Design the lever that pulls a plug onto a motor's connector housing and keeps it there. Datum: the pivot axis, 28 mm above the housing's base, in the middle of its width.

- Pivots: a 5 mm pin on each side, reaching 43 mm from the middle. The housing's sides are 37.5 mm out, and a curved spring washer 0.9 mm high lies between housing and lever.
- Plug: a 6 mm stud on each side. When latched, the studs sit 16.5 mm behind the pivot, level with it.
- Housing top: 24 mm above the pivot, from 5 mm behind it to 53 mm in front.

The lever swings towards the plug by about 45 degrees to close, must pass its dead point so that it stays shut, and should rest against the housing when open. Hand force is about 30 N. Dust, splashes, 40 °C. 20,000 a year.

Both studs must be pulled equally, or the plug tilts on its gasket. So the lever is one piece: two cheeks about 4 mm thick, joined by a grip bar across the housing's top.

Each cheek has a hook whose inner edge draws the stud in as the lever swings, then lets it back by about 0.5 mm past the dead point. The grip lies some 42 mm from the pivot. There 30 N makes 1.3 Nm, which moves the two hooks across their studs with 76 N at 16.5 mm, or 38 N each; the slope of the hook's edge turns that into the pull.

Glass-filled polyamide is stiff enough for the hooks, slides easily on the studs and doesn't rust. Moulding gives the curved hooks for nothing; two slides form the cheeks and their 5.2 mm eyes, and the inner faces are drafted downward.

The bar's lower edge clears the housing by 1.2 mm at rest and touches it after 8 degrees of swing away from the plug, which is the open stop.

The model, in CadQuery:

```python
"""Latch lever."""

import cadquery as cq

CHEEK_IN = 38.1
CHEEK_OUT = 42.5
CHEEK = [(4.4, -9.7, 7), (13.5, 15, 12), (13, 25, 6), (8.5, 31.2, 3), (0, 30, 8), (-16, 22.5, 8), (-25, 15, 2), (-19, 5.5, 1.5), (-13, 15.2, 3), (-4.5, 13.7, 3),
         (-9.6, -4.6, 7)]  # x, z and corner radius, about the pivot
GRIP = [(2.5, 29), (6.5, 25.2), (17.5, 37), (17.5, 38.2), (15.5, 39.5), (13.6, 38.4), (13.6, 37.2), (7.5, 31), (2.5, 30.2)]


def lever_gap():
    """The room between the lever's cheeks, drafted downward."""
    return (
        cq.Workplane("YZ")
        .polyline([(CHEEK_IN + 0.7, -40), (CHEEK_IN - 0.5, 70), (-CHEEK_IN + 0.5, 70), (-CHEEK_IN - 0.7, -40)])
        .close()
        .extrude(60, both=True)
    )


corners = [(x, z) for x, z, _ in CHEEK]
cheek = cq.Sketch().polygon([*corners, corners[0]])
for x, z, r in CHEEK:
    cheek = cheek.reset().vertices(cq.selectors.NearestToPointSelector((x, z, 0))).fillet(r)
cheek.reset()

pivot = cq.Workplane("XZ").workplane(offset=30).circle(5.2 / 2).extrude(15)
grip = cq.Workplane("XZ").polyline(GRIP).close().extrude(CHEEK_OUT, both=True)

lever = (
    cq.Workplane("XZ")
    .workplane(offset=CHEEK_IN - 1)
    .placeSketch(cheek)
    .extrude(CHEEK_OUT - CHEEK_IN + 1, taper=2)
    .cut(pivot)
    .mirror("XZ", union=True)
    .cut(lever_gap())
    .union(grip.intersect(lever_gap()))
)

result = lever
```
